Used to zero a robot axis: it guides a small sprung pin that feels a vee notch in the neighbouring link.

- Datum: the spot face on the robot where this part seats, z outward.
- Robot: M6 thread below z = 0, 12 mm deep or more, but only 5 mm and open below on the last axis. The spot face is at least 14 mm across. The notched face lies at z = −15.
- Pin: 3 mm, with a 4.6 mm collar; it slides 2 mm and must not wobble.
- Spring: 4.2 mm outside, 6.5 mm long when fitted, under the collar.
- Guide bush at the outer end: 5 mm outside, 3 mm long.
- A dial gauge, or a protective cap, screws on outside with M8 × 1.
- Oil mist and coolant; must not rust fast to aluminium.
- 3,600 a year, six to a robot.

A screw-in body with one stepped bore does all of this. I turn it from 10 mm hexagon bar, so the spanner flats come with the stock. Stainless 303 cuts freely and does not rust in the thread. Wet with coolant, the aluminium can still corrode against it and seize, so the shank goes in with anti-seize paste.

The shank is M6 and 12 mm long. A 3 mm bore runs through it and on to z = 1.5, which guides the pin over 13.5 mm, or 4.5 diameters. Above that the bore opens to 5 mm for spring, collar and bush, and its floor carries the spring.

On the last axis the 2 mm relief under the head leaves 3 mm of thread in the metal. That is enough: three turns in cast aluminium, about 45 mm² in shear, hold over 5 kN, while the neck at the relief, 4.6 mm round the 3 mm bore or 9.6 mm², yields below 4 kN.

The head is 5 mm high and 11.5 mm over its corners, inside the spot face. Above it stands the M8 × 1 thread, ending at z = 12, with a relief at its foot so that gauge and cap screw right down.

The thread's wall round the 5 mm bore is only about 0.9 mm, so the bush is set in retaining compound rather than pressed.

The model, in CadQuery:

```python
"""Gauge cartridge."""

import math

import cadquery as cq

LEAD = 0.5
GAUGE_L = 12
GAUGE_HEX = 10
GAUGE_HEX_H = 5
GAUGE_TOP = 12

GAUGE_PIN_D = 3
GAUGE_BORE = 5
GAUGE_FLOOR = 1.5
GAUGE_HEAD = 12
GAUGE_RELIEF = 1.5
GAUGE_PROFILE = [(GAUGE_PIN_D / 2, -GAUGE_L), (2.4, -GAUGE_L), (3, 0.6 - GAUGE_L), (3, -2), (2.3, -2), (2.3, 0), (GAUGE_HEAD / 2, 0), (GAUGE_HEAD / 2, GAUGE_HEX_H), (3.3, GAUGE_HEX_H),
                 (3.3, GAUGE_HEX_H + GAUGE_RELIEF), (4, GAUGE_HEX_H + GAUGE_RELIEF), (4, GAUGE_TOP - LEAD), (4 - LEAD, GAUGE_TOP), (GAUGE_BORE / 2, GAUGE_TOP), (GAUGE_BORE / 2, GAUGE_FLOOR), (GAUGE_PIN_D / 2, GAUGE_FLOOR)]

around_hexagon = (
    cq.Workplane("XY")
    .circle(GAUGE_HEAD)
    .polygon(6, GAUGE_HEX / math.cos(math.pi / 6))
    .extrude(GAUGE_HEX_H)
)

cartridge = (
    cq.Workplane("XZ")
    .polyline(GAUGE_PROFILE)
    .close()
    .revolve(360, (0, 0), (0, 1))
    .cut(around_hexagon)
)

result = cartridge
```
